A stack of disc springs loads a gripper's screw bearings from above, inside a bore; this part closes the bore and holds the springs down. 400 a year, greased surroundings.

Datum: the flat face round the bore, on the screw's axis, mm.
- Bore: 25.5 H7. The springs' top must be held 1 below the datum to give their 250 N preload. The top disc bears on its inner rim, 12.2 in diameter.
- Four M3 threads on a 32 pitch circle.
- A 10 mm screw turns through the middle.
- Room above: 39 diameter, 6.5 high. A nut comes down to 6.2 above the datum.
- Upward load through the springs: up to 1845 N.

Height decides this part. Under the nut's lowest point there is 6.2 mm for plate and screw heads together. A 4 mm plate with low button heads of 1.65 mm leaves 0.5 mm.

The plate is 38 mm in diameter. Below it a pilot, 25.4 mm in diameter and 1 mm high, centres it in the bore and presses on the springs. From the 1 mm drawn, facing can only lower the preload, and a short stack would lie loose. So the pilot must first be turned 1.5 mm high, then faced to suit each stack; variation in the discs then needs no shims. The central bore is 11 mm: it clears the turning screw by 0.5 mm and still leaves metal over the top disc's 12.2 mm inner rim.

The springs push near the middle and the M3 screws hold at the edge, at 461 N each. Bending across the plate is 923 N x (11.3 − 3.9) mm = 6.8 N m, or about 80 N/mm² at the pilot's face. C45 takes that with ample margin. The part is turned and parted off, drilled in a jig and blackened.

The part in CadQuery (millimetres):

```python
"""Bearing retainer. The discs bear against its pilot. Origin on the plate's underside, which lies on the datum face."""

import cadquery as cq

CUP_D = 25.5
RETAINER_D, RETAINER_T, RETAINER_PCD, RETAINER_BORE = 38, 4, 32, 11
PILOT_H, PILOT_PLAY = 1, 0.1  # the retainer's pilot is faced to give the preload
THREADS = {3: (0.5, 2.5, 3.4, 2.5), 5: (0.8, 4.2, 5.5, 4), 6: (1, 5, 6.6, 5), 8: (1.25, 6.8, 9, 6)}
RETAINER_SCREWS = [(x * RETAINER_PCD / 8**0.5, y * RETAINER_PCD / 8**0.5) for x in (-1, 1) for y in (-1, 1)]

retainer = (
    cq.Workplane("XY")
    .circle(RETAINER_D / 2)
    .extrude(RETAINER_T)
    .faces("<Z")
    .edges()
    .chamfer(0.3)
    .faces("<Z")
    .workplane()
    .circle((CUP_D - PILOT_PLAY) / 2)
    .extrude(PILOT_H)
    .faces(">Z")
    .workplane()
    .hole(RETAINER_BORE)
    .pushPoints(RETAINER_SCREWS)
    .hole(THREADS[3][2])
)

result = retainer
```
